The front housing closes a soft starter and gives access to its controls; 20,000 a year. Datum: middle of the cabinet plate, X right, Y up, Z outwards, mm.

Base: 170 x 227, joint at Z 100; its lip, 167.3 x 224.3 outside, rises to Z 102. Partition: screw posts at (28, 80) and (36, -80), tops Z 127.8; hooks at X -52 and 50, top and bottom, Z 106.

Terminal covers: 45.5 wide, mid-ends, up to Z 123. Control plugs: 16 x 44.8 at (-58, ±22.75), front Z 152.

Door: ten 3 mm pins on axis X -35.5, Z 148; pairs 12.6 apart, every 35.5 mm. Its catch, 10 wide at (81.5, 0), hooks under an edge at Z 134. It is sealed by wire at X 66.

Control board, front Z 124.6: six dials 9.5 wide, Y -28, X -10 to 70, only behind the door; button (42, 10) and lights (7 to 35.5, 11) in reach.

Two option modules, 70 x 50 x 10, behind the door. Finger-safe, ventilated, three mould slides at most.

Three levels sort the controls. The dials sit in a deck at Z 145, which the door covers. The lights and the button sit on a panel raised to Z 150, to show through a window in the door. Two bays sink 12 mm below the deck for the 10 mm modules, and their floor still clears the control board by 133 - 2.2 - 124.6 = 6.2 mm. The smaller bay is 82 x 55 mm at its mouth. The slots for the hooks lie about the middle of each bay, 64 mm apart between centres, which is 3 mm inside the ends of a 70 mm module. Slots near the bays' ends would leave 91 mm between them in the larger bay and 73 mm in the smaller, 21 and 3 mm more than the module's length, and neither bay could hold its module. The two housing screws lie in the bay floors, so a sealed door covers them too.

The housing is moulded in PC-ABS with 2.2 mm walls, because the hinge clips must bend without cracking: each mouth is 2.5 mm wide and snaps over a 3 mm pin. One side of the clip is a thin arm that gives way. The other is a stiff jaw that takes the load when the open door is pushed against its stop.

Vents 3 mm wide run along top, bottom and right only, which uses all three slides. Four of them also catch the partition's hooks.

CAD program (CadQuery, mm):

```python
"""Front housing."""

from math import radians, tan
import cadquery as cq

WIDTH = 170
DEPTH = 152
SIDE, END, SEAM = WIDTH / 2, 113.5, 100
DRAFT, PLAY, CORNER = 0.5, 0.2, 1.5
SLOPE = tan(radians(DRAFT))
LIP = 2
WALL, DECK, BAY_FLOOR, SCREW_SEAT = 2.2, 145, 133, 130
COLUMN_X, COLUMN_R, FRAME_Y = -40.5, 12, 106
VENT_PITCH, VENT_W = 6, 3
END_VENTS, END_VENT_ROWS = [-64 + VENT_PITCH * i for i in range(25)], [(106, 126), (130, 149)]
SIDE_VENTS, SIDE_VENT_ROWS = [8.5 + VENT_PITCH * i for i in range(15)], [(109, 124), (127, 142)]
DUCT_X, DUCT_Z, BREAK_OUT = (-81.5, -70), (110, 147), (57, 81.5)
PANEL_X, PANEL_Y, PANEL_Z = (3.5, 47.5), 15.5, 150
LEDS, LED_Y, PIPE = [7, 12, 17, 25.5, 30.5, 35.5], 11, 2.4
BUTTON = (42, 10)
BUTTON_D = 5
DIALS, DIAL_D, DIAL_TURN = [(-10 + 16 * i, -28) for i in range(6)], 9.5, 270
BAYS = [((-22, 78), (36, 99)), ((-4, 78), (-99, -44))]  # for a display and a fieldbus module
HOOK_PITCH = 64  # the hooks stand 3 inside the ends of a 70 mm module
BAY_SOCKETS, HOUSING_SCREWS = [(50, 44), (50, -52)], [(28, 80), (36, -80)]
KNUCKLE_R = 4
HINGE_X = -35.5
HINGE_Z = DEPTH - KNUCKLE_R
TROUGH = HINGE_Z - KNUCKLE_R - PLAY
HINGES, SLIT = [35.5 * i + s * 6.3 for i in range(-2, 3) for s in (-1, 1)], 2.4
PIN_D, CLIP_W, CLIP_GAP = 3, 1.6, 3.8
STOP_PAD = 0.3
SEAL_X = 66
CATCH_X = 81.5
CATCH_W = 10
STRIKE = 134
BLOCK_W = 45.5
BLOCK_Z = (87, 123)
PLUG_X = -58
PLUG_PITCH = 45.5
PLUGS = [PLUG_PITCH / 2, -PLUG_PITCH / 2]
PLUG_SIDES = (-8, 8)
PLUG_L = 44.8
LATCH_X = 12.2


def span(size, middle=0):
    return middle - size / 2, middle + size / 2


def grown(limits, by):
    return limits[0] - by, limits[1] + by


def pad(x, y, z, r=0, draft=DRAFT):
    """A rectangle drawn at z[0] and extruded to z[1], narrowing by the draft."""
    sketch = cq.Sketch().rect(x[1] - x[0], y[1] - y[0])
    if r:
        sketch = sketch.vertices().fillet(r)
    plane = cq.Plane(
        origin=(sum(x) / 2, sum(y) / 2, z[0]),
        xDir=(1, 0, 0),
        normal=(0, 0, 1 if z[1] > z[0] else -1),
    )
    return cq.Workplane(plane).placeSketch(sketch).extrude(abs(z[1] - z[0]), taper=draft)


def block(x, y, z, places=((0, 0),)):
    """A box between the limits, repeated at each of the places."""
    return (
        cq.Workplane("XY", origin=(sum(x) / 2, sum(y) / 2, z[0]))
        .pushPoints(places)
        .rect(x[1] - x[0], y[1] - y[0])
        .extrude(z[1] - z[0])
    )


def holes(places, d, z):
    return cq.Workplane("XY", origin=(0, 0, z[0])).pushPoints(places).circle(d / 2).extrude(z[1] - z[0])


def housing_form(inset):
    """The front housing's outside, or with its wall as inset the room inside."""
    form = (
        pad(span(WIDTH - 2 * inset), span(2 * (END - inset)), (SEAM, DEPTH - inset))
        .faces(">Z").edges("<X").fillet(COLUMN_R - inset)
        .edges().filter(lambda e: abs(e.Center().y) > FRAME_Y and e.Center().z > SEAM + 1)
        .fillet(0.5 if inset else CORNER)
    )
    frame = grown((-FRAME_Y, FRAME_Y), inset)
    form = form.cut(pad((COLUMN_X - inset, WIDTH), frame, (DEPTH, DECK - inset)))
    form = form.cut(pad(grown((COLUMN_X, HINGE_X + 5), inset), frame, (DEPTH, TROUGH - inset)))
    for x, y in BAYS:
        form = form.cut(pad(grown(x, inset), grown(y, inset), (DECK, BAY_FLOOR - inset), r=2 + inset, draft=1))
    radius, depth = 8.5 / 2 + inset, BAY_FLOOR - SCREW_SEAT + inset
    for x, y in HOUSING_SCREWS:
        form = form.cut(
            cq.Workplane(
                obj=cq.Solid.makeCone(
                    radius,
                    radius - depth * tan(radians(1)),
                    depth,
                    cq.Vector(x, y, BAY_FLOOR),
                    cq.Vector(0, 0, -1),
                )
            )
        )
    return form.union(
        pad(grown(PANEL_X, -inset), grown((-PANEL_Y, PANEL_Y), -inset), (DECK - inset, PANEL_Z - inset), r=0.5)
    )


face, deck = (DEPTH + 1, DEPTH - 4), (DECK + 1, DECK - WALL)
pin, root = PIN_D / 2, CLIP_GAP / 2
mouth = [(root, TROUGH), (pin + 0.1, HINGE_Z + 0.7), (pin - 0.25, HINGE_Z + 1.1), (pin - 0.25, HINGE_Z + 1.8), (pin + 0.2, HINGE_Z + 3)]
jaw = mouth + [(pin + 2, HINGE_Z + 3), (9, DECK), (9, TROUGH)]
arm = [(-x, z) for x, z in mouth + [(pin + 1.1, HINGE_Z + 3), (root + 1, TROUGH)]]

housing = housing_form(0).cut(housing_form(WALL))
housing = housing.cut(
    block(span(WIDTH - WALL), span(2 * END - WALL), (SEAM, SEAM + LIP + PLAY)).edges("|Z").fillet(1)
)
for row in END_VENT_ROWS:
    housing = housing.cut(block(span(VENT_W), span(7), row, [(x, y) for x in END_VENTS for y in (-END, END)]))
for row in SIDE_VENT_ROWS:
    housing = housing.cut(block(span(7), span(VENT_W), row, [(SIDE, y) for y in SIDE_VENTS]))
housing = housing.cut(
    block(span(BLOCK_W + 2 * PLAY), span(7), (SEAM, BLOCK_Z[1] + PLAY), [(0, -END), (0, END)])
)
housing = housing.cut(block(DUCT_X, span(7, END), DUCT_Z).edges("|Y").fillet(5.5))
housing = housing.cut(
    block(span(1.2), (-END, -FRAME_Y + 1), (DEPTH, DEPTH - 1.2), [(x, 0) for x in BREAK_OUT])
)

# Column: the opening for the control plugs, their latch notches and the slits between the places
plugs = PLUGS[0] + PLUG_L / 2 + PLAY
housing = housing.cut(
    block((PLUG_SIDES[0] - PLAY / 2, PLUG_SIDES[1] + PLAY), (-plugs, plugs), face, [(PLUG_X, 0)])
)
for notch in ((-plugs, 2.8 - plugs), span(5), (plugs - 2.8, plugs)):
    housing = housing.cut(block((0, LATCH_X + PLAY / 2), notch, face, [(PLUG_X, 0)]))
housing = housing.cut(
    block((-17, PLUG_SIDES[0]), span(1.2), face, [(PLUG_X, PLUG_PITCH * i) for i in range(-2, 3)])
)
housing = housing.cut(
    block(span(PIPE + PLAY), span(PIPE + PLAY), (PANEL_Z, PANEL_Z - WALL), [(x, LED_Y) for x in LEDS])
)
housing = housing.cut(holes([BUTTON], BUTTON_D + 0.5, (PANEL_Z, PANEL_Z - WALL)))

# Behind the door: dial holes with their ticks, socket windows, slots for the modules' hooks and screw holes
housing = housing.cut(holes(DIALS, DIAL_D + 1, deck))
ticks = (
    cq.Workplane("XY", origin=(0, 0, DECK))
    .polarArray(DIAL_D / 2 + 2, 90 - DIAL_TURN / 2, DIAL_TURN, 7)
    .rect(1.6, 0.6)
    .extrude(-0.3)
)
for x, y in DIALS:
    housing = housing.cut(ticks.translate((x, y, 0)))
housing = housing.cut(block(span(13), span(5), (BAY_FLOOR, BAY_FLOOR - WALL), BAY_SOCKETS))
housing = housing.cut(
    block(
        span(3),
        span(10),
        (BAY_FLOOR, BAY_FLOOR - WALL),
        [(hook, sum(y) / 2) for x, y in BAYS for hook in span(HOOK_PITCH, sum(x) / 2)],
    )
)
housing = housing.cut(holes(HOUSING_SCREWS, 4.3, (SCREW_SEAT, SCREW_SEAT - WALL)))

# Hinge clips: over a window, a springy arm and a stiff jaw that takes the load of the door's stop
housing = housing.cut(
    block((-root, root), span(CLIP_W + 1), (TROUGH, TROUGH - WALL), [(HINGE_X, y) for y in HINGES])
)
for y in HINGES:
    for side in (jaw, arm):
        housing = housing.union(
            cq.Workplane("XZ", origin=(HINGE_X, y + CLIP_W / 2, 0)).polyline(side).close().extrude(CLIP_W)
        )
for y in HINGES:  # the open door stops on a pad at each knuckle
    housing = housing.union(
        pad(
            (COLUMN_X - 1, COLUMN_X + STOP_PAD + (DEPTH - TROUGH) * SLOPE),
            span(SLIT + 4, y),
            (TROUGH, DEPTH),
        )
    )

# eye for a seal wire
housing = housing.union(pad(span(6, SEAL_X), span(2), (DECK, PANEL_Z)))
housing = housing.cut(pad(span(3, SEAL_X), span(3), (DECK - WALL, PANEL_Z - 1.5), draft=3))

# Funnel whose lower edge takes the door's catch
housing = housing.union(pad((CATCH_X - 5, CATCH_X + 2), span(CATCH_W + 6), (DECK - WALL, STRIKE)))
housing = housing.cut(pad((CATCH_X - 3.5, CATCH_X + 0.9), span(CATCH_W + 3), (DECK, STRIKE), draft=4))

result = housing
```
